This rod forms one side of a parallelogram that keeps a robot's load level. It joins a fixed bracket to a swinging crank.

- Pivots exactly 700 mm apart, axes parallel.
- Each pivot has a needle and ball bearing: outer ring 28 mm across and 18 mm wide, inner ring 20 mm wide, on a 15 mm pin.
- Both pins come from the same side. The bracket's and crank's faces lie 14 mm from the rod's mid-plane.
- On that side a seal, 18 × 24 × 3 mm, keeps the grease in. On the other, a screwed cap holds the bearing; its spigot goes 1.9 mm into the 28 mm bore.
- Load: 1.8 kN either way in work, 6.7 kN push or pull in a crash.
- The pivots swing through 100° several times a minute, two shifts a day, in dust and splashes.
- The milling machine takes work up to about 750 mm, laid aslant.
- 300 a year.

A long strut in push and pull fails first by buckling. An I-section puts the metal at the edges: 27 mm deep and 20 mm wide, with flanges of 5 mm and a web of 7 mm. Sideways, its weak direction, I is about 7,100 mm⁴. With pinned ends it buckles at π² × 169,000 × 7,100 / 700² = 24 kN, 3.6 times the crash load.

Sand-cast ductile iron gives the section and both eyes at once, with no welds. One 8 mm rib crosses the web at mid-length.

Each eye is 47 mm across and 24 mm wide. The bearing's bore is 20 mm deep: 18 for the ring and the rest for the cap's spigot. The last 4 mm, bored 24 mm, take the seal. Six M4 threads on a 37 mm circle fit the wall, with 2.5 mm of iron inside them.

The finished rod is 747 mm long, so it fits the mill aslant. Four small lugs clamp it there and are then sawn off.

CAD program (CadQuery, mm):

```python
"""Rear rod."""

import math
import cadquery as cq

ARM = 700  # lower arm, forearm and both rods, between centres
DRAFT = 1.5  # degrees
BLEND = 2.5  # in cast corners; twice as much at heavy ones
PRESS = 0.02  # on the diameter of a pressed seat
LUG_NECK, LUG_ROOT = (6, 5), 0.4  # clamping lugs on the partings of crank and rods: width and thickness of the neck, and what stays of it
POINT = 140  # drills' point angle
PITCH = {3: 0.5, 4: 0.7, 5: 0.8, 6: 1, 8: 1.25, 10: 1.5, 12: 1.75}
CORE = {3: 2.5, 4: 3.3, 5: 4.2, 6: 5, 8: 6.8, 10: 8.5, 12: 10.2}
ROD_BEARING = (15, 28, 18)
SEAL_18 = (18, 24, 3)
ROD_EYE_D = 47
ROD_EYE_WIDE = 24
ROD_DEEP, ROD_WIDE, ROD_WEB, ROD_FLANGE, ROD_RIB, ROD_POCKET_FROM, ROD_LUG_AT = 27, 20, 7, 5, 8, 32, 50
ROD_SEAT_DEEP = 20
ROD_CAP_PCD = 37


def polar(radius, angle, x=0, y=0):
    return x + radius * math.cos(math.radians(angle)), y + radius * math.sin(math.radians(angle))


def ring(pcd, angles, x=0, y=0):
    return [polar(pcd / 2, a, x, y) for a in angles]


def spaced(count, first=0):
    return [first + 360 * k / count for k in range(count)]


def turned(points, x=0):
    """A solid of revolution along y, from points (radius, y)."""
    return cq.Workplane("XY", origin=(x, 0, 0)).polyline(points).close().revolve(360, (0, 0, 0), (0, 1, 0))


def drafted(sketch, length):
    """An outline on the parting plane, drawn out to both sides with draft."""
    parting = cq.Workplane("XZ").placeSketch(sketch)
    return parting.extrude(length, taper=DRAFT).union(parting.extrude(-length, taper=DRAFT))


def rod_outside():
    half, pocket = ROD_DEEP / 2, ROD_DEEP / 2 - ROD_FLANGE
    flare = [(8, ROD_EYE_D / 2 - 4), (34, half), (ARM - 34, half), (ARM - 8, ROD_EYE_D / 2 - 4)]
    corners = [(x, -z) for x, z in flare] + flare[::-1]
    outline = (
        cq.Sketch()
        .polygon(corners + corners[:1])
        .vertices(cq.selectors.BoxSelector((30, -half - 1, -1), (ARM - 30, half + 1, 1)))
        .fillet(30)
    )
    rod = drafted(outline, ROD_WIDE / 2).faces("<Y or >Y").edges().fillet(1.5)

    # pockets on both sides of the web, with a rib between them
    length = (ARM - ROD_RIB) / 2 - ROD_POCKET_FROM
    recess = cq.Sketch().rect(length, 2 * pocket).vertices().fillet(6)
    for x in (ROD_POCKET_FROM + length / 2, ARM - ROD_POCKET_FROM - length / 2):
        tool = (
            cq.Workplane("XZ", origin=(x, ROD_WIDE / 2, 0))
            .placeSketch(recess)
            .extrude((ROD_WIDE - ROD_WEB) / 2, taper=DRAFT)
            .faces("<Y")
            .edges()
            .fillet(3)
        )
        rod = rod.cut(tool).cut(tool.mirror("XZ"))

    # eyes, widest at the parting, blended into the shank
    end = ROD_EYE_WIDE / 2 + 2
    r = ROD_EYE_D / 2
    r_end = r - end * math.tan(math.radians(DRAFT))
    for x, x0, x1 in ((0, 10, 27), (ARM, ARM - 27, ARM - 10)):
        rod = rod.union(turned([(0, -end), (r_end, -end), (r, 0), (r_end, end), (0, end)], x))
        joint = cq.selectors.BoxSelector((x0, -12, -21), (x1, 12, 21), boundingbox=True)
        rod = rod.edges(joint).fillet(BLEND)
    return rod


def lug_roots():
    """What stays where the lugs are sawn off"""
    wide, thick = LUG_NECK
    necks = cq.Sketch().push([(ROD_LUG_AT, 0), (ARM - ROD_LUG_AT, 0)]).rect(wide, ROD_DEEP + 4)
    sawn = cq.Workplane("XY", origin=(ARM / 2, 0, 0)).box(ARM, ROD_WIDE, ROD_DEEP + 2 * LUG_ROOT)
    return drafted(necks, thick / 2).intersect(sawn)


def make_rear_rod():
    face = ROD_EYE_WIDE / 2
    rod = rod_outside().union(lug_roots())
    rod = rod.intersect(cq.Workplane("XY", origin=(ARM / 2, 0, 0)).box(ARM + 100, ROD_EYE_WIDE, 100))

    # bearing seat from the cap's side, seal seat from the other
    bearing, seal, lead = (ROD_BEARING[1] - PRESS) / 2, SEAL_18[1] / 2, 0.5
    floor = face - ROD_SEAT_DEEP
    bore = [
        (0, face),
        (bearing + lead, face),
        (bearing, face - lead),
        (bearing, floor),
        (seal, floor),
        (seal, -face + lead),
        (seal + lead, -face),
        (0, -face),
    ]

    # cap screws
    d, depth = 4, 11
    core, deep = CORE[d] / 2, depth + 2 * PITCH[d]
    screw = turned(
        [
            (0, face),
            (d / 2, face),
            (d / 2, face - depth),
            (core, face - depth),
            (core, face - deep),
            (0, face - deep - core / math.tan(math.radians(POINT / 2))),
        ]
    )

    for x in (0, ARM):
        rod = rod.cut(turned(bore, x))
        for px, pz in ring(ROD_CAP_PCD, spaced(6), x):
            rod = rod.cut(screw.translate((px, 0, pz)))
    return rod


result = make_rear_rod()
```
